This part covers the outer side of a robot's right neck beam. A metal spar carries the loads.

Datum: fold axis on the spar's inner face; y rearward, z up, depth outward.
- Spar: 3.04 thick, R40.7 about the datum and R20.7 about the tilt axis (−242; 340), joined by R406.7 about (−365; −26) behind and R388 about (−390; −41) in front, with a chin toward (−49; 67). M3 threads at (−32; 3), (−14; 130), (−49; 204), (−127; 263).
- Inside: a gearmotor to depth 28 at the tilt axis, and cables.
- A 30 hub enters at the datum.
- A fixed rail stands at depth 41; the neck swings past it. With this hub and its twin on the left drawn out through their rails, the neck lifts out, and only then does the shell go on or come off.
- The rail hides the first screw; a flush cover, 1.5 thick, hides the others. Its ends are R15.5 about (−11; 124) and the tilt axis, joined by R400.5 about (−366; −24) behind and R394.5 about (−385; −44) in front. Its six hooks, 6 wide, catch 8 below its seat, in pairs 24 wide about (−30; 162), (−104; 256) and (−204; 324), square to the line from the first pair to the last.
- Hand loads, indoors. 1,000 yearly.

The shell has to come off sideways past the motor, so it is a single tray, injection-moulded in ABS and parted at its rim. It is 37 deep with 2.5 walls, which covers the motor and leaves 4 to the rail. The side walls have 0.7° of draft and stand 0.8 clear of the spar, so a shell that shrinks a little more still goes on.

Four wells stand on the spar. The hole at (−49; 204) is round and locates the shell. The other three are slots drawn out by 1.8 toward it; the farthest lies 202 away, where 0.2 % of shrinkage is 0.4.

Three of the wells open into a recess 1.5 deep, with 2 of wall beneath it. The cover lies flush in it and leaves a groove of 2.4 all round; the well near the fold axis stays behind the rail. Six slots in the recess take its hooks, and short walls beneath end just over 8 below the seat, where the barbs catch.

At the fold axis a 36 hole leaves 3 round the hub.

The model, in CadQuery:

```python
"""Right beam shell, mirrored from the left one. x is the brief's y, y is its z, and the depth runs toward -z."""

import cadquery as cq
from math import acos, atan2, cos, degrees, dist, radians, sin, sqrt, tan

SPAR_T = 3.04
WALL = 2.5
DRAFT = 1
WELL_D, WELL_WALL, WELL_FLOOR, SLOT_PLAY = 6.6, 1.6, 3, 1.8  # a screw's well in a moulding
CLEAR_3 = 3.4
SNAP_W = 6
SNAP_T = 1.2
SNAP_L = 8
SNAP_PLAY = 0.05
CATCH_T = 1.4
TILT = (-242, 340)
ROOT_R, TIP_R, BACK_R, FRONT_R = 44, 24, 410, 385
SHOULDER, THROAT = (-49, 67), (-29, 92)
BEAM_W = 37
INLAY_FOOT = (384.5, 23)
INLAY_R = 18
INLAY_MARGIN = 7
INLAY_T = 1.5
INLAY_HOOK_X, INLAY_HOOK_Y = (-119, 0, 119), 12
BEAM_EYE_D = 36


def polar(r, angle, about=(0, 0)):
    return (about[0] + r * cos(radians(angle)), about[1] + r * sin(radians(angle)))


def heading(a, b):
    return degrees(atan2(b[1] - a[1], b[0] - a[0]))


def meet(a, ra, b, rb):
    """The point ra from a and rb from b, left of the line a to b."""
    d = dist(a, b)
    return polar(ra, heading(a, b) + degrees(acos((ra**2 + d**2 - rb**2) / (2 * ra * d))), a)


def touch(p, r, side):
    """Where a tangent from p meets the circle r round the origin."""
    return polar(r, heading((0, 0), p) + side * degrees(acos(r / dist((0, 0), p))))


NECK_CENTRE = meet((0, 0), BACK_R - ROOT_R, TILT, BACK_R - TIP_R)


def neck(r, angle):
    return polar(r, angle, NECK_CENTRE)


BEAM_SCREWS = [polar(32, 175), neck(384, 24), neck(391, 36), neck(374, 50.5)]


def prism(outline, z0, z1, edge=0, draft=DRAFT):
    """A drafted block that narrows from z0 to z1, with its far edge rounded."""
    block = cq.Workplane("XY").newObject([outline]).toPending().extrude(abs(z1 - z0), taper=draft)
    if edge:
        block = block.faces(">Z").edges().fillet(edge)
    if z1 < z0:
        block = block.mirror("XY")
    return block.translate((0, 0, z0))


def pegs(points, d, z0, z1):
    """Drafted bosses or bores, d across at z0 and wider toward z1."""
    wide = d + 2 * (z1 - z0) * tan(radians(DRAFT))
    cone = cq.Solid.makeCone(d / 2, wide / 2, z1 - z0)
    return cq.Workplane("XY", origin=(0, 0, z0)).pushPoints(points).eachpoint(lambda at: cone.moved(at), True)


def bores(points, d, z0, z1):
    return cq.Workplane("XY", origin=(0, 0, z0)).pushPoints(points).circle(d / 2).extrude(z1 - z0)


def slots(points, d, toward, z0, z1):
    """Holes drawn out toward a point, for the scatter of a large moulding's shrinkage."""
    sketch = cq.Workplane("XY", origin=(0, 0, z0))
    for at in points:
        sketch = sketch.pushPoints([at]).slot2D(SLOT_PLAY + d, d, heading(at, toward))
    return sketch.extrude(z1 - z0)


def rectangle(w, h, at=(0, 0)):
    return cq.Workplane("XY").moveTo(*at).rect(w, h).val()


def placed(body, places):
    return cq.Workplane("XY").newObject([body.val().moved(place) for place in places])


def well_bosses(points, foot, top, d=WELL_D):
    return pegs(points, d + 2 * WELL_WALL, foot, top)


def well_bores(points, foot, top, d=WELL_D):
    return pegs(points, d, foot + WELL_FLOOR, top + 1)


def along(a, b, r):
    return polar(r, heading(a, b), a)


def beam_outline():
    front_centre = meet(THROAT, FRONT_R, TILT, FRONT_R + TIP_R)
    back_low, back_high = along(NECK_CENTRE, (0, 0), BACK_R), along(NECK_CENTRE, TILT, BACK_R)
    front_high, chin = along(front_centre, TILT, FRONT_R), touch(SHOULDER, ROOT_R, 1)
    outline = (
        cq.Workplane("XY")
        .moveTo(*back_low)
        .radiusArc(back_high, -BACK_R)
        .threePointArc(polar(TIP_R, 160, TILT), front_high)
        .radiusArc(THROAT, FRONT_R)
        .lineTo(*SHOULDER)
        .lineTo(*chin)
        .threePointArc((0, -ROOT_R), back_low)
        .close()
        .val()
    )
    face = cq.Face.makeFromWires(outline)
    corners = [min(face.Vertices(), key=lambda v: dist((v.X, v.Y), corner)) for corner in (THROAT, SHOULDER)]
    return face.fillet2D(14, corners).outerWire()


INLAY_L, INLAY_TURN = dist(neck(*INLAY_FOOT), TILT), heading(neck(*INLAY_FOOT), TILT)
INLAY_ON_NECK = cq.Location((*polar(-INLAY_L / 2, INLAY_TURN, TILT), 0), (0, 0, 1), INLAY_TURN)
INLAY_BOW_R = (BACK_R + FRONT_R) / 2
INLAY_HOOKS = [
    cq.Location(
        (x, sqrt(INLAY_BOW_R**2 - INLAY_L**2 / 4) - sqrt(INLAY_BOW_R**2 - x**2) + side * INLAY_HOOK_Y, 0),
        (0, 0, 1),
        90 - 90 * side,
    )
    for side in (1, -1)
    for x in INLAY_HOOK_X
]


def inlay_outline(grow=0):
    """About the middle of its chord; both ends are alike, so that one inlay serves both beams."""
    foot, tip, r = (-INLAY_L / 2, 0), (INLAY_L / 2, 0), INLAY_R + grow
    back, front = BACK_R - INLAY_MARGIN + grow, FRONT_R + INLAY_MARGIN - grow
    back_centre, front_centre = meet(foot, back - r, tip, back - r), meet(foot, front + r, tip, front + r)
    a, b = along(back_centre, foot, back), along(back_centre, tip, back)
    c, d = along(front_centre, tip, front), along(front_centre, foot, front)
    return (
        cq.Workplane("XY")
        .moveTo(*a)
        .radiusArc(b, -back)
        .threePointArc(polar(r, 0, tip), c)
        .radiusArc(d, front)
        .threePointArc(polar(r, 180, foot), a)
        .close()
        .val()
    )


BEAM_OUTLINE = beam_outline()


def beam_skin():
    inlay = prism(inlay_outline(), BEAM_W + 1, BEAM_W - INLAY_T, draft=3)
    return prism(BEAM_OUTLINE, 0, BEAM_W, 3, 0.7).cut(placed(inlay, [INLAY_ON_NECK]))


BEAM_FIXED, BEAM_SLOTTED = BEAM_SCREWS[2:3], BEAM_SCREWS[:2] + BEAM_SCREWS[3:]  # one screw locates the shell, the others let it grow


def make_left_beam_shell():
    roof = BEAM_W - WALL
    seat = INLAY_ON_NECK * cq.Location((0, 0, BEAM_W - INLAY_T))
    hooks = [seat * place for place in INLAY_HOOKS]

    # The walls under a cover's seat that its barbs go behind; the slot trims their faces.
    catch = prism(rectangle(SNAP_W, CATCH_T + 0.4, (0, CATCH_T / 2 - 0.2)), -1, -SNAP_L - 0.15)
    slot = prism(rectangle(SNAP_W + 1.2, 2 * SNAP_T, (0, SNAP_PLAY - SNAP_T)), 0, -SNAP_L - 1, draft=-DRAFT)

    room = prism(BEAM_OUTLINE.offset2D(-WALL)[0], 0, roof, 0.6, 0.7).cut(
        placed(prism(inlay_outline(1.6), roof + 1, roof - 1, draft=20), [INLAY_ON_NECK])
    )
    return (
        beam_skin()
        .cut(room)
        .union(well_bosses(BEAM_FIXED, SPAR_T, roof + 0.5))
        .union(well_bosses(BEAM_SLOTTED, SPAR_T, roof + 0.5, WELL_D + SLOT_PLAY))
        .cut(well_bores(BEAM_FIXED, SPAR_T, BEAM_W))
        .cut(well_bores(BEAM_SLOTTED, SPAR_T, BEAM_W, WELL_D + SLOT_PLAY))
        .cut(bores(BEAM_FIXED, CLEAR_3, SPAR_T, SPAR_T + WELL_FLOOR))
        .cut(slots(BEAM_SLOTTED, CLEAR_3, BEAM_FIXED[0], SPAR_T, SPAR_T + WELL_FLOOR))
        .union(placed(catch, hooks))
        .cut(placed(slot, hooks))
        .cut(bores([(0, 0)], BEAM_EYE_D, roof, BEAM_W))
    )


part = make_left_beam_shell()

result = part.mirror("XY")
```
